A two-wheeled toy robot leans lightly on a ball 29 mm ahead of its axle, and a brisk start can tip it back. We need a glide under its tail to catch it, 60,000 a year.

The glide sits 30.5 mm behind the axle, in a 2.6 mm hole through a chassis floor 1.8 mm thick whose underside is 2.8 mm above the ground. Above the floor, a speaker's edge is 2.6 mm in front of the hole's centre. The drum's wall is 2.9 mm behind it.

In level driving the glide must not touch. The ball must be free to rise at least 1 mm over mat joints before the glide lands. When it does land, it slides on printed card without scratching. If a child leans on the robot's back edge, it may carry up to 50 N.

Acetal slides well on card and can be moulded and then formed with heat, so one small piece serves as both glide and rivet. It is moulded with a straight stem. Once it is in the chassis, a hot tool spreads the stem's end into a head 4.4 mm across and 1.3 mm high, which fits between speaker and wall.

The glide itself is a shallow dome, 5 mm across and 1.2 mm high, with no edge to catch on a mat joint. It hangs 1.6 mm above the ground. The ball can then rise 1.6 × 29/30.5 = 1.5 mm before the glide lands.

The dome's flat back bears on the floor around the hole over (5² − 2.6²) × π/4 = 14 mm². With 50 N that is 3.5 MPa. The stem is 2.4 mm thick and carries none of that load.

The model, in build123d:

```python
"""Rear skid. A domed glide whose stem is heat-staked over the chassis floor; it is drawn as staked, not as moulded.
Its origin is on the hole's axis, at the underside of the chassis floor, 2.8 above the ground; +Z points up"""

from build123d import *

FOOT_Z = 2.8
FLOOR_T = 1.8
SKID_D = 5.0
SKID_GAP = 1.6
SKID_STEM_D = 2.4
STAKE_D, STAKE_H = 4.4, 1.3

stem, height = SKID_STEM_D / 2, FOOT_Z - SKID_GAP
with BuildPart() as skid:
    with BuildSketch(Plane.XZ):
        with BuildLine():
            TangentArc((0, -height), (SKID_D / 2, 0), tangent=(1, 0))
            Polyline((SKID_D / 2, 0), (stem, 0), (stem, FLOOR_T), (STAKE_D / 2, FLOOR_T), (STAKE_D / 2, FLOOR_T + STAKE_H), (0, FLOOR_T + STAKE_H), (0, -height))
        make_face()
    revolve(axis=Axis.Z)
    fillet(skid.edges().group_by(Axis.Z)[-1].filter_by(GeomType.CIRCLE), 0.9)

result = skid.part
```
